Inside a camera, a small computer is set down on spring contacts and must land on them within 0.1 mm. Two of these parts guide it there and hold it at the right height.

Each stands in a carrier board, 0.8 mm thick, in a plated hole of 3.0 mm. Take the board's upper face as datum. The computer's underside must rest 3.2 mm above it. Its board is 1.4 mm thick and has holes of 2.75 mm. Below the carrier board lies a flat deck, so nothing may stand out there. Round the axis a circle of 7 mm is free of contacts.

The parts stay in for good, while computers are swapped. Dry air, hardly any load, 80 a year.

Two fits add up to the error. A nose of 2.65 mm in a 2.75 mm hole can stray by 0.05 mm, and a foot of 2.95 mm in a 3.0 mm hole by 0.025 mm. Together that is 0.075 mm, inside the 0.1 allowed.

The foot is 0.7 mm long, so it stays within the 0.8 mm board, and it is soldered there. Brass takes solder readily and turns cleanly at this size.

A collar of 5 mm diameter and 3.2 mm height carries the computer and stays inside the free circle. The nose rises 2.4 mm above it. Its last 0.6 mm is chamfered to find the hole, which leaves 1.8 mm at full diameter for a board of 1.4 mm. Foot and nose must run true to each other, as the two fits leave only 0.025 mm. So nose, collar and foot are turned from the bar in one clamping, the foot with a narrow tool behind the collar. The pin is then parted off at the foot's end, and any pip there is filed flush.

CAD program (build123d, mm):

```python
"""Pilot pin. Its foot is soldered into the contact board, below z = 0; the computer rests on its collar"""

from build123d import *

LEAD_IN = 0.6
EDGE_BREAK = 0.4
POST_D = 5
POST_H = 4
PILOT_PIN_D, PILOT_PIN_L, PILOT_PIN_HOLE, PILOT_PIN_PLAY, PILOT_PIN_FOOT = 2.65, 2.4, 3, 0.05, 0.7  # two pins in the contact board set the computer on the spring pins within 0.08
CONTACT_T = 0.8
BASE = (Align.CENTER, Align.CENTER, Align.MIN)
TOP = (Align.CENTER, Align.CENTER, Align.MAX)

collar = POST_H - CONTACT_T
with BuildPart() as pin:
    Cylinder((PILOT_PIN_HOLE - PILOT_PIN_PLAY) / 2, PILOT_PIN_FOOT, align=TOP)
    Cylinder(POST_D / 2, collar, align=BASE)
    Cylinder(PILOT_PIN_D / 2, collar + PILOT_PIN_L, align=BASE)
    chamfer(pin.edges().group_by(Axis.Z)[-1], LEAD_IN)
    chamfer(pin.edges().group_by(Axis.Z)[0], EDGE_BREAK / 2)

result = pin.part
```
